Dropped tools must not reach the live terminals of a fuse holder from above, while the fuses stay visible and the cables stay connected. The cover stands on a flat deck of 181.5 x 88 mm, 2.5 mm thick, whose centre is the datum. Slots through the deck run from x = ±82.7 to ±87.7, 17 mm wide about y = 0, with free space beneath out to ±89.5. Two opposite corners carry locating ribs 5 mm high, with outer faces at 85.5 and 39.0 mm from the centre lines. Stud tips reach 22.7 mm above the deck, and cable lugs up to 22.6 mm high leave through both long sides within x = ±75.3. It goes on and comes off by hand with at most 50 N, in a vehicle at up to 50 °C. Yearly need: 20,000.

Clear polycarbonate shows the fuses and bends without cracking, so the latches can be part of the cover. It is injection moulded with 1.8 mm walls and 1 degree of draft.

Each long side has a window of 157 x 24 mm, which clears the lugs; a 2 mm lip stiffens its edge. The roof's inside is 34.2 mm up, 11.5 above the stud tips.

Slits 16 mm high free a tongue in each end wall, 14 mm wide and 3 thick. Its barb stands out 1.7 mm and catches 1.5 under the deck; a ramp of about 31 degrees bends it in. A pressed tongue has about 1.8 mm before the slot stops it, enough to release. Closing should take about 22 N, still to be tested.

The flange is left out above the barbs, so the tool opens without slides. The mouth is chamfered to find the corner ribs, with 0.2 mm of play once seated.

The part in FreeCAD (millimetres):

```python
"""Cover."""

import FreeCAD as App
import Part
from FreeCAD import Vector
from math import radians, tan

LENGTH, WIDTH, HEIGHT = 181.5, 88, 50.9
CORNER_R = 2.5
DRAFT, RIB_DRAFT = 1, 0.5
PLAY = 0.2
BASE_H = 14
DECK_T = 2.5
COVER_L, COVER_W, COVER_H, COVER_T, COVER_R = 175, 82, 36, 1.8, 2.3
FLANGE_T, FLANGE_HOLE, FLANGE_HOLE_INSET = 2, 3.2, 2.6
MOUTH_LEAD, MOUTH_ANGLE = 1.1, 30
WINDOW_L, WINDOW_H, WINDOW_R = 157, 24, 5
PADS, PAD_D, PAD_H, PAD_PITCH = 3, 3.5, 0.3, 57
GUSSET_Y, GUSSET_T, GUSSET_TOP, GUSSET_FOOT, GUSSET_Z = 23, 1.2, 13.5, 3.5, 2
GRIP_RIBS, GRIP_PITCH, GRIP_L, GRIP_X, GRIP_ROOT, GRIP_FLANK = 8, 2, 20, 76, 1.8, 52
GRIP_H = HEIGHT - BASE_H - COVER_H
GATE_PAD_D, GATE_PAD_H, GATE_D = 6.5, 0.4, 3.5
TONGUE_W, SLIT_W = 14, 3
TONGUE_T, SLIT_H, BARB_PLAY = 3, 16, 0.3
BARB, BARB_LAND, BARB_RAMP, TONGUE_TIP = 1.7, 0.8, 5, 1
BARB_Z = -DECK_T - BARB_PLAY
TIP_Z = BARB_Z - BARB_LAND - BARB_RAMP
LATCH_SWING = 5.7  # degrees that a pressed tongue bends, clear of the deck, until it meets the back of its slot

ORIGIN, X_AXIS, Z_AXIS = Vector(0, 0, 0), Vector(1, 0, 0), Vector(0, 0, 1)


def lean(height, angle=DRAFT):
    """How far a drafted face moves over a height."""
    return height * tan(radians(angle))


def block(length, width, height, dx=0, dy=0):
    """A block that stands on the XY plane, centred on the Z axis; its ends lean in by dx and its sides by dy."""
    x, y = length / 2, width / 2
    wedge = Part.makeWedge(-x, 0, -y, -y + dy, -x + dx, x, height, y, y - dy, x - dx)
    return wedge.rotated(ORIGIN, X_AXIS, 90)


def rounded_block(length, width, height, radius, angle=DRAFT):
    """A drafted block with conical corners."""
    less = lean(height, angle)
    x, y = length / 2 - radius, width / 2 - radius
    parts = [block(2 * x, width, height, 0, less)]
    for turn, centre in ((0, Vector(x, y, 0)), (90, Vector(-x, y, 0)),
                         (180, Vector(-x, -y, 0)), (270, Vector(x, -y, 0))):
        corner = Part.makeCone(radius, radius - less, height, centre, Z_AXIS, 90)
        parts.append(corner.rotated(centre, Z_AXIS, turn))
    return block(length, 2 * y, height, less, 0).fuse(parts).removeSplitter()


def prism(points, width):
    """An XZ profile, extruded over a width centred on y = 0."""
    corners = [Vector(x, -width / 2, z) for x, z in points]
    return Part.Face(Part.makePolygon(corners + corners[:1])).extrude(Vector(0, width, 0))


def both_ends(shape):
    """The shape at the +x end and its twin at the other end."""
    return [shape, shape.rotated(ORIGIN, Z_AXIS, 180)]


def cover_form(inset=0):
    """The drafted, round-edged block of the cover's outside, or of a face inset from it."""
    height = COVER_H - inset
    form = block(COVER_L - 2 * inset, COVER_W - 2 * inset, height, lean(height), lean(height))
    return form.makeFillet(COVER_R - inset, [e for e in form.Edges if e.CenterOfMass.z > 1])


def window(rim=0):
    """The arch of both cable windows, or of the lip round them."""
    height = WINDOW_H + rim
    arch = block(WINDOW_L + 2 * rim, WIDTH, height, lean(height))
    top = [e for e in arch.Edges if e.CenterOfMass.z > height - 0.1 and abs(e.CenterOfMass.x) > 1]
    return arch.makeFillet(WINDOW_R + rim, top)


outside, inside, lip, opening = cover_form(), cover_form(COVER_T), window(FLANGE_T), window()
end = COVER_L / 2

# A flange that stands on the base and runs over each window as a lip
cover = block(LENGTH, WIDTH, FLANGE_T).fuse(lip)
cover = cover.common(rounded_block(LENGTH, WIDTH, COVER_H, CORNER_R))
hole_x, hole_y = LENGTH / 2 - FLANGE_HOLE_INSET, WIDTH / 2 - FLANGE_HOLE_INSET
cover = cover.cut([Part.makeCylinder(FLANGE_HOLE / 2, 3 * FLANGE_T, Vector(x, y, -FLANGE_T))
                   for x in (-hole_x, hole_x) for y in (-hole_y, hole_y)])
gap = TONGUE_W + 2 * SLIT_W
cover = cover.cut(Part.makeBox(LENGTH, gap, 2 * FLANGE_T, Vector(-LENGTH / 2, -gap / 2, -FLANGE_T)))
cover = cover.fuse(outside).removeSplitter()
cover = cover.cut([inside, opening])

# The mouth is chamfered to find the corner ribs
less = COVER_T - MOUTH_LEAD
cover = cover.cut(rounded_block(COVER_L - 2 * less, COVER_W - 2 * less, FLANGE_T + PLAY,
                                COVER_R - less, MOUTH_ANGLE))

# Each end wall is thicker between its gussets, where it forms the tongue and its root
under_roof = COVER_H - COVER_T
wall = prism([(end - TONGUE_T, 0), (end, 0), (end - COVER_T, under_roof),
              (end - TONGUE_T - lean(under_roof), under_roof)], 2 * GUSSET_Y)
cover = cover.fuse(both_ends(wall)).removeSplitter()

# Ejector pads under the lips
pads = []
for i in range(PADS):
    x = (i - (PADS - 1) / 2) * PAD_PITCH
    for y in (-COVER_W / 2, COVER_W / 2):
        pads.append(Part.makeCylinder(PAD_D / 2, PAD_H, Vector(x, y, WINDOW_H - PAD_H)))
cover = cover.fuse(pads)

# Gussets between the roof and the end walls
profiles = []
for z, reach in ((GUSSET_Z, GUSSET_FOOT), (under_roof, GUSSET_TOP)):
    x1, x2 = end - reach, end - COVER_T + PLAY
    y = GUSSET_T / 2 + lean(z, RIB_DRAFT)
    profiles.append(Part.makePolygon([Vector(x1, -y, z), Vector(x2, -y, z), Vector(x2, y, z),
                                      Vector(x1, y, z), Vector(x1, -y, z)]))
gusset = Part.makeLoft(profiles, True, True)
gussets = []
for y in (-GUSSET_Y, GUSSET_Y):
    gussets += both_ends(gusset.translated(Vector(0, y, 0)))
cover = cover.fuse(gussets).removeSplitter()

# Two slits free a tongue in each end wall
slit = block(LENGTH, SLIT_W, SLIT_H, 0, lean(SLIT_H))
slit = slit.makeFillet(SLIT_W / 3, [e for e in slit.Edges
                                    if e.CenterOfMass.z > SLIT_H - 0.1 and abs(e.CenterOfMass.y) > 0.1])
slit_y = (TONGUE_W + SLIT_W) / 2
cover = cover.cut([slit.translated(Vector(0, y, 0)) for y in (-slit_y, slit_y)])

# Each tongue ends in a barb with a lead-in, which catches 1.5 under the deck. Tongue, end wall and roof
# bend together at about 6 N/mm: the cover snaps on at 22 N, and a pinch of 16 N frees it
back = end - TONGUE_T + lean(DECK_T)
tip = back + lean(-TIP_Z - DECK_T, LATCH_SWING)
barb = prism([(end - TONGUE_T, 0), (back, -DECK_T), (tip, TIP_Z), (tip + TONGUE_TIP, TIP_Z),
              (end + BARB, BARB_Z - BARB_LAND), (end + BARB, BARB_Z), (end - lean(BARB_Z), BARB_Z),
              (end, 0)], TONGUE_W)
drafted = block(LENGTH, TONGUE_W, -TIP_Z, lean(-TIP_Z), lean(-TIP_Z)).rotated(ORIGIN, X_AXIS, 180)
barb = barb.common(drafted)
cover = cover.fuse(both_ends(barb)).removeSplitter()

# Grip ribs and the gate mark
rib = block(GRIP_ROOT, GRIP_L, GRIP_H, lean(GRIP_H, 90 - GRIP_FLANK))
marks = []
for x in (-GRIP_X, GRIP_X):
    for i in range(GRIP_RIBS):
        marks.append(rib.translated(Vector(x + (i - (GRIP_RIBS - 1) / 2) * GRIP_PITCH, 0, COVER_H)))
for diameter, height in ((GATE_PAD_D, GATE_PAD_H), (GATE_D, GRIP_H)):
    marks.append(Part.makeCone(diameter / 2, diameter / 2 - lean(height), height, Vector(0, 0, COVER_H)))
cover = cover.fuse(marks).removeSplitter()

result = cover
Part.show(result)
```
